The holding brake of a servo motor grips a loose friction disc, and this part ties that disc to the shaft. The shaft's seat is 29.98 mm h6, 16 mm long between a shoulder and a circlip, with an 8 x 7 x 14 key sunk 4 mm deep. The disc is 6 mm thick, sits 6 to 12 mm from the shoulder and has 30 internal teeth of module 2; it must slide freely by a few tenths each time the brake opens. Its teeth reach in to a 56 mm circle and have a 1.5 mm chamfer at both faces. The brake slips at about 34 N m, at speeds up to 4,020 rpm. The shaft is pushed in blind, and the waiting disc may be up to 2 mm off centre. We need 4,000 a year.

Torque passes through the key first: 34 N m at a 15 mm radius is 2,270 N. On the key's straight 6 mm, 3 mm high, that is 126 MPa, which C45 bears without hardening. The teeth have an easy life, with 1,130 N spread over many of them.

The blank is turned, its 30 H7 bore gets a broached keyway, and the 30 teeth are hobbed to a 64 mm tip circle. They are thinned by 0.1 mm so that the disc slides.

Blind assembly shapes the ends. Both outer edges have a 3.5 mm chamfer, which leaves the teeth only 1 mm high at the end face. The cone and the disc's own chamfer draw the disc to the centre, and the shaft is turned until the hub's teeth find the disc's. As drawn, this works only up to 1 mm off centre and misses the 2 mm: the hub's end is 57 mm across its teeth, and the disc's chamfer opens to 59 mm. Further off, the teeth meet face to face, and turning doesn't help, as the disc's are 2.7 mm wide there and the hub's gaps only 2.3 mm. The hub's chamfer must grow to 5 mm, which narrows its end to 54 mm and gives 2.5 mm a side. Its full teeth then end 11 mm from the shoulder, so the disc's last 1 mm sits on teeth up to 1 mm lower, which their light load allows. The hub fills its 16 mm seat, so shoulder and circlip hold it with no spacer.

The part in CadQuery (millimetres):

```python
"""Brake hub."""

import math
import cadquery as cq

LEAD = 0.5
HUB_SEAT_D = 30
HUB_L = 16
KEY_W = 8
KEY_HUB_DEPTH = 3.3
KEY_PLAY = 0.02
SPLINE_MODULE, SPLINE_TEETH, SPLINE_PLAY = 2, 30, 0.1
HUB_LEAD = 3.5


def polar(r, angle):
    return r * math.cos(math.radians(angle)), r * math.sin(math.radians(angle))


def bush_section(d, bore, length, lead=LEAD, edge=None):
    """A ring's section with all four edges broken; edge is a larger chamfer on the outer two."""
    r, b, edge = d / 2, bore / 2, edge or lead
    return [(b + lead, 0), (r - edge, 0), (r, edge), (r, length - edge), (r - edge, length), (b + lead, length), (b, length - lead), (b, lead)]


def gear_outline(module, teeth, shift=0, thinner=0, tip=1, root=1.25):
    """Involute teeth of 20 degrees, one of them on +x: for each flank its points from root to tip."""
    pitch, angle = module * teeth / 2, math.radians(20)
    base, r_tip, r_root = pitch * math.cos(angle), pitch + module * (tip + shift), pitch - module * (root - shift)
    involute = lambda a: math.tan(a) - a
    thick = (module * (math.pi / 2 + 2 * shift * math.tan(angle)) - thinner) / (2 * pitch) + involute(angle)
    start = max(base, r_root)
    radii = [start + (r_tip - start) * (k / 4) ** 1.5 for k in range(5)]
    flank = [(r, math.degrees(thick - involute(math.acos(base / r)))) for r in radii]
    return ([(r_root, flank[0][1])] if r_root < base else []) + flank


def gear(module, teeth, **form):
    flank = gear_outline(module, teeth, **form)
    step, straight = 360 / teeth, len(flank) - 5
    r_root, r_tip = flank[0][0], flank[-1][0]
    sketch = cq.Workplane("XY").moveTo(*polar(r_root, -flank[0][1]))
    for k in range(teeth):
        up, down = [[polar(r, k * step + side * a) for r, a in flank] for side in (-1, 1)]
        if straight:
            sketch = sketch.lineTo(*up[1])
        sketch = sketch.spline(up[straight + 1:], includeCurrent=True)
        sketch = sketch.threePointArc(polar(r_tip, k * step), down[-1])
        sketch = sketch.spline(down[straight:-1][::-1], includeCurrent=True)
        if straight:
            sketch = sketch.lineTo(*down[0])
        sketch = sketch.threePointArc(polar(r_root, (k + 0.5) * step), polar(r_root, (k + 1) * step - flank[0][1]))
    return sketch.close()


SPLINE_TIP_D = SPLINE_MODULE * (SPLINE_TEETH + 2)

blank = (
    cq.Workplane("XZ")
    .polyline(bush_section(SPLINE_TIP_D, HUB_SEAT_D, HUB_L, edge=HUB_LEAD))
    .close()
    .revolve(360, (0, 0, 0), (0, 1, 0))
)
keyway = cq.Workplane("XY").box(HUB_SEAT_D / 2 + KEY_HUB_DEPTH, KEY_W + KEY_PLAY, HUB_L, centered=(False, True, False))

hub = (
    gear(SPLINE_MODULE, SPLINE_TEETH, thinner=SPLINE_PLAY, tip=1.1)
    .extrude(HUB_L)
    .intersect(blank)
    .cut(keyway)
)

result = hub
```
